A rigid cuff carries part of a powered knee's force to the front of the shin, and it needs a lining there.

Heights are counted down from the knee axis, angles round the calf's own axis with 180 degrees straight ahead and 90 on the outside. The trousered calf has a radius of 63.5 mm at a height of 76 mm and narrows by 0.088 mm per mm downward. The cuff's inner face lies 4 mm outside it. The cuff covers 118 to 262 degrees, with a strap slot centred at 252. Its upper edge is at 52 mm. Its lower edge is at 108 mm, but rises to 102 mm in two hollows.

Force: 60 N fore and aft. That is four times an equal share of the knee's 15 N m over five bands, to allow for uneven strapping. The lining gets sweaty and has to be replaceable. Yearly need: 20.

The lining fills a 4 mm gap, together with the hook-and-loop tape behind it, which is about 2 mm thick when closed. So the pad is 2 mm foam, in a firm closed-cell grade; 4 mm foam would leave no room for the tape and stand 2 mm too far in. The cuff keeps its 4 mm gap. What remains open is how much of the cuff to cover.

I take 120 degrees, from 115 to 235. That laps about 3 degrees over the cuff's outer edge, spans the front of the shin and stops short of the strap slot. In height it runs from 76 to 101 mm, so its lower edge stays inside the cuff even at the hollows. Seen from the front, the pad covers about 107 x 25 mm, and 60 N presses with 22 kPa.

The calf tapers, so the pad is a strip of a cone. Flat, it is a slightly curved band, about 133 mm long on its inner face. It can be cut from sheet and bent into the cuff by hand. Hook-and-loop tape holds it, so a worn pad peels out.

The model, in build123d:

```python
"""Cuff pad. About the calf's axis, and symmetric about +x, which points to 175 degrees; y runs up from the knee axis."""

import math
from build123d import *

SHIN_TILT = 5
CUFF_PAD_T = 2  # the foam alone; the closed hook-and-loop tape behind it takes the other 2 of the cuff's gap
CUFF_PAD_ARC = (115, 235)
CUFF_PAD_ROWS = (-76, -101)
CLOTH = 0.8
CALF_CONE = ((-72, 12, -88, 63), (-345, 12, -88, 39))


def between(a, b, share):
    return tuple(p + (q - p) * share for p, q in zip(a, b))


def cone_at(cone, y):
    """Centre x, centre z and radius of a trouser leg at y."""
    return between(*cone, (y - cone[0][0]) / (cone[1][0] - cone[0][0]))[1:]


def calf_rows(*levels):
    return [(y, *cone_at(CALF_CONE, y)) for y in levels]


(y0, _, _, r0), (y1, _, _, r1) = calf_rows(*CUFF_PAD_ROWS)
arc, drop = CUFF_PAD_ARC[1] - CUFF_PAD_ARC[0], CUFF_PAD_T * math.sin(math.radians(SHIN_TILT))
with BuildPart() as pad:
    with BuildSketch(Plane.XY.rotated((0, -arc / 2, 0))):
        Polygon((r1 + CLOTH, y1), (r1 + CLOTH + CUFF_PAD_T, y1 - drop), (r0 + CLOTH + CUFF_PAD_T, y0 - drop), (r0 + CLOTH, y0), align=None)
    revolve(axis=Axis.Y, revolution_arc=arc)

result = pad.part
```
